Lumps of granite up to 340 kg fall and grind along the side walls of a jaw crusher's chamber, and this liner protects the upper part of one wall. With x forward from the shaft's axis and z up from the foundation, the wall's top edge is at z = 1480 and it has 33 mm holes for M30 bolts at (940, 1380), (574, 1318) and (849, 885); a bearing housing ends at x = 395, the fixed tooth plate's edge begins at x = 1080, a lower liner ends at z = 765, and with the jaw nearly closed the moving plate's tooth tips slope from (467, 1341) to (721, 769). The tooth plates leave 55 mm beside them, fitters change the liner by crane from above, our steel foundry pours no manganese steel, and 40 are needed yearly.

This is a wear part, so it has to be hard and quick to change. I cast it in 42CrMo4, hardened to 40 HRC, since manganese steel isn't available. In a full mould, holes and bolt pockets come as cast.

It is 50 mm thick, which leaves the tooth plates 5 mm. With the jaw nearly closed, its rear edge lies behind the moving plate's tips, by 57 mm near the top and 161 mm at the bottom, so the wall is covered where rock is squeezed. At the front it stops 2 mm from the fixed plate's edge, and below it leaves 4 mm to the lower liner.

The top rises about 145 mm above the wall and shields its edge. From z = 1430 up, the liner thins to about 20 mm, so that falling rock finds no ledge.

Two 105 mm holes reach above the wall's edge and take slings for its 180 kg. The bolt pockets are 48 mm wide, which keeps the 46 mm heads from turning, and 22 mm deep, which sinks them 3 mm below the face.

The model, in build123d:

```python
"""Near upper cheek. y = 0 lies on the side wall. It thins toward its top, so that rock finds no ledge."""

from build123d import *

SHAFT_Z = 1535
SKIM = 5                                    # milled off the seating faces after welding
FRONT_WALL_X = 1210
FRONT_WALL_T = 80 - SKIM
FIXED_SEAT_X = FRONT_WALL_X - FRONT_WALL_T
EDGE_T = 55
CHEEK_T, CHEEK_TOP_T, CHEEK_TAPER_Z = 50, 20, 1430
CHEEK_FRONT = FIXED_SEAT_X - EDGE_T - 2
CHEEK_PEAK, CHEEK_PEAK_R, CHEEK_FRONT_Z, CHEEK_REAR = (932, 1629), 60, 1524, (410, 1536)
CHEEK_KNEE_Z = 1340
CHEEK_SPLIT = (560, 765)
CHEEK_GAP = 4
CHEEK_EYES, CHEEK_EYE_D = ((866, 1527), (615, 1485)), 105
UPPER_CHEEK_BOLTS = ((940, 1380), (574, 1318), (849, 885))
CHEEK_POCKET, CHEEK_POCKET_DEPTH = (72, 48, 10), 22           # keeps the bolt's head from turning
CLEAR = {8: 9, 12: 13.5, 16: 17.5, 20: 22, 24: 26, 30: 33, 36: 39, 48: 52}
UP = (Align.CENTER, Align.CENTER, Align.MIN)
CUT = Mode.SUBTRACT


def side_view(y=0):
    """The x-z plane at y; it extrudes toward -y."""
    return Plane.XZ.offset(-y)


def outward(side, y, point=(0, SHAFT_Z)):
    """A place at side * y: for side 1 its z points from the wall into the chamber, and its y up."""
    return Plane((point[0], side * y, point[1]), x_dir=(-side, 0, 0), z_dir=(0, side, 0)).location


def section(points, plane=Plane.XZ):
    """A closed outline to revolve or extrude."""
    with BuildSketch(plane) as sketch:
        Polygon(*points, align=None)
    return sketch.sketch


def cheek_bolt_hole():
    """From the wall's face inward along +z."""
    with BuildPart() as hole:
        Cylinder(CLEAR[30] / 2 + 1, CHEEK_T, align=UP)
        with BuildSketch(Plane.XY.offset(CHEEK_T - CHEEK_POCKET_DEPTH)):
            RectangleRounded(*CHEEK_POCKET)
        extrude(amount=CHEEK_POCKET_DEPTH)
    return hole.part


low = CHEEK_SPLIT[1] + CHEEK_GAP
with BuildPart() as cheek:
    with BuildSketch(side_view(CHEEK_T)) as outline:
        Polygon((CHEEK_FRONT, low), (CHEEK_FRONT, CHEEK_FRONT_Z), CHEEK_PEAK, CHEEK_REAR, (CHEEK_REAR[0], CHEEK_KNEE_Z), (CHEEK_SPLIT[0], low), align=None)
        fillet(outline.vertices().sort_by(Axis.Y)[-1], CHEEK_PEAK_R)
        with Locations(*CHEEK_EYES):
            Circle(CHEEK_EYE_D / 2, mode=CUT)
    extrude(amount=CHEEK_T)
    extrude(section([(CHEEK_T, CHEEK_TAPER_Z), (CHEEK_T, CHEEK_PEAK[1]), (CHEEK_TOP_T, CHEEK_PEAK[1])], Plane.YZ), CHEEK_FRONT, mode=CUT)
    with Locations(*[outward(1, 0, p) for p in UPPER_CHEEK_BOLTS]):
        add(cheek_bolt_hole(), mode=CUT)

result = cheek.part
```
